Beside a robot's elbow the cable harness hangs in a loop. One end of the loop must be held well out from the elbow housing, because the lower arm sweeps through the space between.

Origin at the lower rear mounting screw; x forward, z up, distances outward from the mounting pad:

- Mounting: M8 threads at (0, 0), (34, 0), (0, 100) and (34, 100), tightened from outside.
- Harness: Ø55, rising forward at 38° through (83, −76), its centreline 163.5 mm out. Hold it there.
- A separate guard covers the harness. It stands on two M6 standoffs, 70 mm long, at (50, −57) and (81, −121); its back is 206 mm out.
- Below the pad, the lower arm passes up to 128 mm out. Its rounded edge comes under the lower standoff, about 120 mm out there; it never comes under the upper one.
- Load: 100 N at the harness.
- Yearly need: 600.

Everything the bracket carries lies 136 mm out: the harness rests there, and the standoffs start there. I bend 5 mm S235 into a foot, a leaning wall and a flange that folds back. The flange's inner face is 131 mm out, so the lower arm passes beneath it. The heads of the standoffs' screws stand 6 mm further in, at 125 mm; the arm's rounded edge passes the lower one with about 5 mm to spare.

The wall leans forward at 62°. That keeps the flange clear of the M8 screws, and a key reaches all four straight on with the bracket in place.

The flange hangs down from the wall to where the harness runs. Two slots, 6 × 24 mm and parallel to the harness, leave a 26 mm bridge between them; nylon ties go round sleeve and bridge. Two Ø6.6 holes take the standoffs' screws.

A pull of 100 N along the pad, 163.5 mm out, bends the 64 mm wide wall at its foot with about 61 MPa. Laser and brake make it in one piece, then it is powder coated.

The part in build123d (millimetres):

```python
"""Loop bracket. The brief's origin, the lower rear screw at the pad's face, lies at (140, -136, 160) here; x and z run the same way, and outward is -y."""

import math
from bisect import bisect
from itertools import accumulate
from typing import NamedTuple
from build123d import *

FLOOR = Location()
DRAFT = 1.5
SHEET, BEND_R = 5, 5
PITCH = {3: 0.5, 4: 0.7, 5: 0.8, 6: 1, 8: 1.25, 10: 1.5, 12: 1.75, 16: 2, 20: 2.5}
CLEAR = {3: 3.4, 4: 4.5, 5: 5.5, 6: 6.6, 8: 9, 10: 11, 12: 13.5, 16: 17.5, 20: 22}
TIE_BRIDGE = 26
TIE_SLOT = (6, 24)
TIE_SLOT_AT = (TIE_BRIDGE + TIE_SLOT[0]) / 2 + 0.1
CASE_SIDE = -136
LOOP_SCREWS = [(x, z) for x in (140, 174) for z in (160, 260)]
STANDOFFS = [(190, 103), (221, 39)]
LOOP_OUT = 136
WAY = {"+X": (1, 0, 0), "-X": (-1, 0, 0), "+Y": (0, 1, 0), "-Y": (0, -1, 0), "+Z": (0, 0, 1), "-Z": (0, 0, -1)}


def facing(side, at=(0, 0, 0), x=None):
    """A plane through at that looks toward side."""
    return Plane(origin=at, x_dir=WAY[x or ("+Y" if side[1] == "X" else "+X")], z_dir=WAY[side])


def on(side, level, points):
    """Points (y, z), (x, z) or (x, y) on the face that lies at level across side."""
    return [{"X": (level, u, v), "Y": (u, level, v), "Z": (u, v, level)}[side[1]] for u, v in points]


def polar(r, angles, centre=(0, 0)):
    return [(centre[0] + r * math.cos(math.radians(a)), centre[1] + r * math.sin(math.radians(a))) for a in angles]


def grid(size, centre=(0, 0)):
    return [(centre[0] + u * size[0] / 2, centre[1] + v * size[1] / 2) for u, v in ((-1, -1), (1, -1), (1, 1), (-1, 1))]


def oblong(u0, u1, v0, v1, r=0):
    return [(u0, v0, r), (u1, v0, r), (u1, v1, r), (u0, v1, r)]


def outline(points):
    """A face in XY through corners (x, y) or (x, y, radius)."""
    clockwise = sum(a[0] * b[1] - a[1] * b[0] for a, b in zip(points, [*points[1:], points[0]])) < 0
    points = points[::-1] if clockwise else points
    corners, runs = [Vector(p[0], p[1]) for p in points], []
    for k, (p, here) in enumerate(zip(points, corners)):
        a, b = (corners[k - 1] - here).normalized(), (corners[(k + 1) % len(corners)] - here).normalized()
        r, half = p[2] if len(p) > 2 else 0, math.radians(a.get_angle(b)) / 2
        runs.append([here + a * (r / math.tan(half)), here + (a + b).normalized() * (r / math.sin(half) - r), here + b * (r / math.tan(half))] if r else [here])
    edges = []
    for run, following in zip(runs, runs[1:] + runs[:1]):
        edges += [Edge.make_three_point_arc(*run)] if len(run) > 1 else []
        edges += [Edge.make_line(run[-1], following[0])] if (run[-1] - following[0]).length > 1e-6 else []
    return Face(Wire(edges))


def disc(d, centre=(0, 0)):
    return Face(Wire.make_circle(d / 2, Plane(origin=centre)))


def turned(section, side="+Z", at=(0, 0, 0)):
    """A section of (radius, height) or (radius, height, fillet), revolved about side through at."""
    return facing(side, at).location * Solid.revolve(Plane.XZ * outline(section), 360, Axis.Z)


def toward_viewer(level):
    """Sketch plane (x, z) that looks toward -y."""
    return facing("-Y", (0, level, 0))


class Holes(NamedTuple):
    """Holes from side, their mouths at level. kind: "drill", "ream" or "tap"; sink: counterbore (d, depth); above: metal over the mouth."""
    name: str
    side: str
    level: float
    points: list
    d: float
    depth: float
    kind: str = "drill"
    through: bool = False
    sink: tuple = ()
    above: float = 0
    pitch: float = 0
    frame: Location = FLOOR  # slants them
    point: float = 0  # the drill's cone, where it shows

    @property
    def lead(self):
        return self.pitch or PITCH[self.d]

    @property
    def core(self):
        return round((self.d - self.lead) * 10 + 0.01) / 10

    @property
    def drilled(self):
        return self.depth + (0 if self.through or self.kind == "drill" else 1 if self.kind == "ream" else 1.5 * self.lead + 0.5)

    def solids(self):
        top, section = self.above + 0.2, [(0, -self.drilled - self.point)]
        if self.drilled > self.depth:
            r = self.core / 2 if self.kind == "tap" else self.d / 2 - 0.1
            section += [(r, -self.drilled), (r, -self.depth)]
        section += [(self.d / 2, -self.depth)]
        section += [(self.d / 2, -self.sink[1]), (self.sink[0] / 2, -self.sink[1]), (self.sink[0] / 2, top)] if self.sink else [(self.d / 2, top)]
        return [self.frame * turned([*dict.fromkeys(section), (0, top)], self.side, p) for p in on(self.side, self.level, self.points)]

    def threads(self):
        mouths = [Vector(p) for p in on(self.side, self.level, self.points)]
        return [{"male": False, "d": self.d, "pitch": self.lead, "from": list(p), "to": list(p - Vector(WAY[self.side]) * self.depth)} for p in mouths]


def machine(cuts):
    """Takes the features off the part that is being built."""
    for cut in cuts:
        add(cut.solids(), mode=Mode.SUBTRACT, clean=False)


def section(x, y0, y1, z0, z1, n, mid):
    """The outline across X at x. n: 2 an ellipse, 6 nearly square. Both halves lean in from mid by the draft."""
    y, half, edges = (y0 + y1) / 2, (y1 - y0) / 2, []
    for high in (z1 - mid, z0 - mid):
        lean = math.tan(math.radians(DRAFT)) * abs(high)
        turns = [k * math.pi / 400 for k in range(401)]
        rise = [abs(math.sin(t)) ** (2 / n) if 0 < k < 400 else 0 for k, t in enumerate(turns)]
        fine = [Vector(x, y + (half - lean * r) * math.copysign(abs(math.cos(t)) ** (2 / n), math.cos(t)), mid + high * r) for t, r in zip(turns, rise)]
        run = [0, *accumulate((b - a).length for a, b in zip(fine, fine[1:]))]
        spots = [(bisect(run, s := run[-1] * k / 16) - 1, s) for k in range(1, 16)]
        points = [fine[0], *(fine[i] + (fine[i + 1] - fine[i]) * ((s - run[i]) / (run[i + 1] - run[i])) for i, s in spots), fine[-1]]
        ways = [Vector(0, -lean, way * high).normalized() * (run[-1] / 16) for way in (1, -1)]
        edges.append(Edge.make_spline(points, ways, parameters=list(range(17)), scale=False))
    return Wire(edges)


class Sheet:
    """Sheet with parallel bends. path: corners (along, up) or (along, up, radius) of its underside in plane's x and z, the first leg lying flat.
    A place on it is (leg, along, across): along is the path's own coordinate on a level or upright leg, and the distance from its start on a slanted one."""

    def __init__(self, plane, path, span=(0, 0), t=SHEET):
        self.plane, self.path, self.span, self.t = plane, path, span, t
        self.headings = [math.degrees(math.atan2(b[1] - a[1], b[0] - a[0])) for a, b in zip(path, path[1:])]
        self.starts, self.bends = [path[0][0]], []
        for k, (before, after) in enumerate(zip(self.headings, self.headings[1:]), 1):
            angle, r = (after - before + 180) % 360 - 180, path[k][2] if len(path[k]) > 2 else min(t, BEND_R)
            factor = 0.38 if r <= t else 0.43 if r <= 3 * t else 0.5
            setback, allowance = (r + t * (angle > 0)) * math.tan(math.radians(abs(angle)) / 2), math.radians(abs(angle)) * (r + factor * t)
            begin = self.starts[-1] + math.dist(path[k - 1][:2], path[k][:2]) - setback
            self.bends.append((begin, allowance, angle, r, factor))
            self.starts.append(begin + allowance - setback)

    def spot(self, leg, along, across, *more):
        heading, start = round(self.headings[leg], 6), self.path[leg]
        run = {0: along - start[0], 180: start[0] - along, 90: along - start[1], -90: start[1] - along}.get(heading, along)
        return (self.starts[leg] + run, across, *more)

    def cut(self, edge, holes=(), windows=(), taps=()):
        """Sets the blank: its edge, round holes (leg, along, across, d), windows (lists of corners) and tapped holes on level legs."""
        self.edge, self.holes, self.taps = ([self.spot(*p) for p in places] for places in (edge, holes, taps))
        self.windows = [[self.spot(*p) for p in window] for window in windows]
        return self

    def tapped(self):
        """Its tapped holes, as they lie after bending."""
        side, groups = next(s for s, v in WAY.items() if self.plane.z_dir == Vector(v)), []
        for x, y, d in self.taps:
            mouth = list((self.places()[sum(x > bend[0] for bend in self.bends)] * Pos(x, y, self.t)).position)
            groups.append(Holes("threads", side, mouth.pop("XYZ".index(side[1])), [mouth], d, self.t, "tap", True))
        return groups

    def blank(self, taps=True):
        openings = [disc(d, (x, y)) for x, y, d in self.holes + self.taps * taps] + [outline(w) for w in self.windows]
        return outline(self.edge).cut(*openings) if openings else outline(self.edge)

    def places(self):
        """Where each leg of the blank comes to lie."""
        places = [self.plane.location]
        for begin, allowance, angle, r, _ in self.bends:
            z = self.t + r if angle > 0 else -r
            places.append(places[-1] * Pos(begin, 0, z) * Rot(0, -angle, 0) * Pos(-begin - allowance, 0, -z))
        return places

    def solids(self):
        zones = [outline(oblong(begin, begin + allowance, self.span[0] - 0.5, self.span[1] + 0.5)) for begin, allowance, *_ in self.bends]
        legs, places, solids = (self.blank().cut(*zones) if zones else self.blank()).faces(), self.places(), []
        seeds = [self.bends[0][0] - 0.3, *(begin + allowance + 0.3 for begin, allowance, *_ in self.bends)] if zones else [0]
        for seed, place in zip(seeds, places):
            solids.append(place * Solid.extrude(min(legs, key=lambda leg: leg.distance_to((seed, sum(self.span) / 2, 0))), (0, 0, self.t)))
        for (begin, _, angle, r, _), place in zip(self.bends, places):
            cross = Plane.YZ.offset(begin) * outline(oblong(*self.span, 0, self.t))
            solids.append(place * Solid.revolve(cross, abs(angle), Axis((begin, 0, self.t + r if angle > 0 else -r), (0, -angle, 0))))
        return solids


LOOP_SPAN = (148, 212)
LOOP_RUN = ((200, 66), 38)  # where the harness enters the guard, and its heading
LOOP_TIE = polar(29, [LOOP_RUN[1]], LOOP_RUN[0])[0]


def along_loop(corners, centre):
    """Corners (ahead, aside) about centre, laid along the harness."""
    return [polar(math.hypot(u, v), [LOOP_RUN[1] + math.degrees(math.atan2(v, u))], centre)[0] for u, v in corners]


LOOP_BRACKET = Sheet(toward_viewer(CASE_SIDE), [(128, 0), (196, 0), (268, LOOP_OUT), (170, LOOP_OUT)], LOOP_SPAN).cut(
    [(0, 128, LOOP_SPAN[0], 4), (2, 246, LOOP_SPAN[0]), (2, 251, 60, 10), (2, 230, 24, 6), (2, 206, 28, 6), (2, 174, 108, 8), (2, 232, 170, 12), (2, 236, LOOP_SPAN[1], 4),
     (0, 186, LOOP_SPAN[1]), (0, 186, 272, 4), (0, 128, 272, 4)], [(0, x, z, CLEAR[8]) for x, z in LOOP_SCREWS] + [(2, x, z, CLEAR[6]) for x, z in STANDOFFS],
    [[(2, *p) for p in along_loop(grid(TIE_SLOT[::-1], (0, way * TIE_SLOT_AT)), LOOP_TIE)] for way in (-1, 1)])


def along(place, *heights):
    return [place * Pos(0, 0, z) for z in heights]


sheet = LOOP_BRACKET
cuts = ()

with BuildPart() as piece:
    add(sheet.solids())
    machine(cuts)

result = piece.part
```
